- Roof of the dust box at the front of a sweeping head. It holds the air filter and passes the filtered air on.
- Datum: middle of the box's rear top edge; x to the machine's left, y backward, z up.
- The box's rim is 428 wide with a straight back. Its sides run 44 forward, and its front bows out to 70 in the middle. The cover is bonded to its front and sides.
- Dirt flies in from behind, up to z 6.5 over nearly the whole width.
- The sweeping hood stands 0.2 behind, its top at z 16.5. An air notch in it is 86 wide, centred at x 57.5, from z 9 to 16.5.
- Filter: 130 x 30 x 8, soft frame, taken out from below for washing.
- Five hooks with feet 5 wide and 15.6 long are bonded on top, flush with the back, at x 0, ±115 and ±209. They carry about 20 N of box and dirt.
- A switch magnet, 10 diameter and 6 long, lies along x with its centre at x -156, y -6, z 8.8.
- 1,200 a year.

The cover is a shallow shell, open below and behind, moulded in polycarbonate. It sits low at the front of the machine and gets knocked when the box is emptied. The wall is 2.5, and 3.2 to 3.4 on the front slope.

The roof lies level with the hood's top. It is about 18 deep at the ends, which just takes the hooks' feet, and 28 in the middle. From there the front slopes down to the bowed rim.

The filter sits in a well with 1.8 mm walls that hangs from the roof. Over its 133 of width the well hangs 6.5 into the dirt's way, down to z 0, so the dirt must pass below it there. The well tapers 0.2 on each side, and grips the soft frame when it is pushed up from below. Its mouth is 129 x 29, which squeezes the frame by 0.5 to 0.6 a side. A mouth of 130 x 30, the same as the filter, would squeeze it by 0.1 at most, and the grip would not be assured. The well is 14 deep and the filter 8, which leaves 6 mm above it for air to gather, narrowing to between 2.5 and 4 under the front slope. Three ribs 1.5 thick keep this room open: without them the suction could draw the filter up until its frame shut the port. They hang from the roof down to z 8, at x 27.5, 57.5 and 87.5, from the well's front wall to 2 short of its rear one. A port 86 x 5 through the well's rear wall meets the notch in the hood. It is the only feature that needs a slide; the rest draws straight up. The wall round the port stands 0.5 off the hood, and through that gap dusty air would get past the filter. A strip of soft foam 2 wide and 1 thick, bonded to the wall under the port and up both its ends, closes it at half its thickness. The box is hung in from above, and the notch's lower edge would catch the bare foam. So thin polyester tape covers the strip under the port and runs on down the wall.

A 1.6 mm rib beside the magnet's place gives it a face to be bonded to.

The part in CadQuery (millimetres):

```python
"""Box cover. The origin is the machine's: the brief's datum lies at y -228.2, z 49.5, and the axes run the same way."""

import cadquery as cq

HEAD_Y = -146
HOOD_Z = 66
BOX_X = 214
BOX_Y = (-228.2, -272, -298)
BOX_Z = (15, 49.5)
DUST_FILTER = (130, 30, 8)
FILTER_WELL = (129, 29)  # at its mouth; smaller than the filter, so that it grips the soft frame
DUST_X = 57.5
DUST_PORT = (86, 15.5, 7.5)
BOX_SWITCH = (-156, HEAD_Y - 68)
SWITCH_MAGNET, MAGNET_RIB = (10, 6), 1.6  # diameter and length
BOX_MAGNET = (BOX_SWITCH[0] - SWITCH_MAGNET[1] / 2, BOX_Y[0] - 6, HOOD_Z - 7.7)  # the middle of the magnet's face that is bonded to the rib; the magnet lies along x

FILTER_AT = (DUST_X, BOX_Y[0] - 2.2 - FILTER_WELL[1] / 2)


def filter_well(grow, draft):
    mouth, top = (
        cq.Sketch().rect(FILTER_WELL[0] + 2 * d, FILTER_WELL[1] + 2 * d).vertices().fillet(3 + d)
        for d in (grow, grow + draft)
    )
    return (
        cq.Workplane("XY", origin=(*FILTER_AT, BOX_Z[1]))
        .placeSketch(mouth, top.moved(cq.Location(cq.Vector(0, 0, HOOD_Z - BOX_Z[1]))))
        .loft(ruled=True)
    )


def filter_stops():
    """Ribs over the filter, which keep the suction from drawing it up over the port."""
    front, rear = FILTER_AT[1] - FILTER_WELL[1] / 2 - 1, FILTER_AT[1] + FILTER_WELL[1] / 2 - 2
    low = BOX_Z[1] + DUST_FILTER[2]
    rib = (
        cq.Workplane("XY", origin=(DUST_X, (front + rear) / 2, low))
        .rect(1.5 - 0.1, rear - front - 0.1)
        .workplane(offset=HOOD_Z - low)
        .rect(1.5 + 0.1, rear - front + 0.1)
        .loft(ruled=True)
    )
    return rib.union(rib.translate((-30, 0, 0))).union(rib.translate((30, 0, 0)))


def cover_port():
    """Meets the notch in the hood; foam on the wall under it and at its ends seals the gap."""
    width, low, top = DUST_PORT[0], HOOD_Z - DUST_PORT[2], HOOD_Z - 2.5
    return (
        cq.Workplane("XZ", origin=(DUST_X, BOX_Y[0], (low + top) / 2))
        .rect(width, top - low)
        .workplane(offset=4)
        .rect(width - 0.2, top - low - 0.2)
        .loft(ruled=True)
    )


def magnet_rib():
    """Hangs from the cover's roof; the switch's magnet is bonded to its side."""
    (x, y, z), r = BOX_MAGNET, SWITCH_MAGNET[0] / 2
    return (
        cq.Workplane("XY", origin=(x - MAGNET_RIB / 2, y, z - r))
        .rect(MAGNET_RIB - 0.24, 2 * r - 0.24)
        .workplane(offset=HOOD_Z - 2.5 - (z - r))
        .rect(MAGNET_RIB, 2 * r)
        .loft(ruled=True)
    )


def cover_room(inset):
    """The dust box's cover rises from the bowed front to the hood; its back is open."""
    back, corner, nose = BOX_Y
    rows = [
        (BOX_Z[1], BOX_X, corner, nose),
        (BOX_Z[1] + 2.5, BOX_X, corner, nose),
        (HOOD_Z, BOX_X - 1, corner + 26, nose + 42),
    ]
    if inset:
        rows = [(z - inset, x - inset, side + inset, middle + inset) for z, x, side, middle in rows[1:]]
    rear = back + inset
    levels = [
        cq.Workplane("XY", origin=(0, 0, z))
        .moveTo(x, side)
        .lineTo(x, rear)
        .lineTo(-x, rear)
        .lineTo(-x, side)
        .threePointArc((0, middle), (x, side))
        .close()
        .val()
        for z, x, side, middle in rows
    ]
    return cq.Workplane(obj=cq.Solid.makeLoft(levels, True))


result = (
    cover_room(0)
    .cut(cover_room(2.5).cut(filter_well(1.8, 0.2)))  # the filter's well stays standing
    .cut(filter_well(0, -0.2).cut(filter_stops()).intersect(cover_room(2.5)))  # and so do the ribs in it
    .cut(cover_port())
    .union(magnet_rib())
)
```
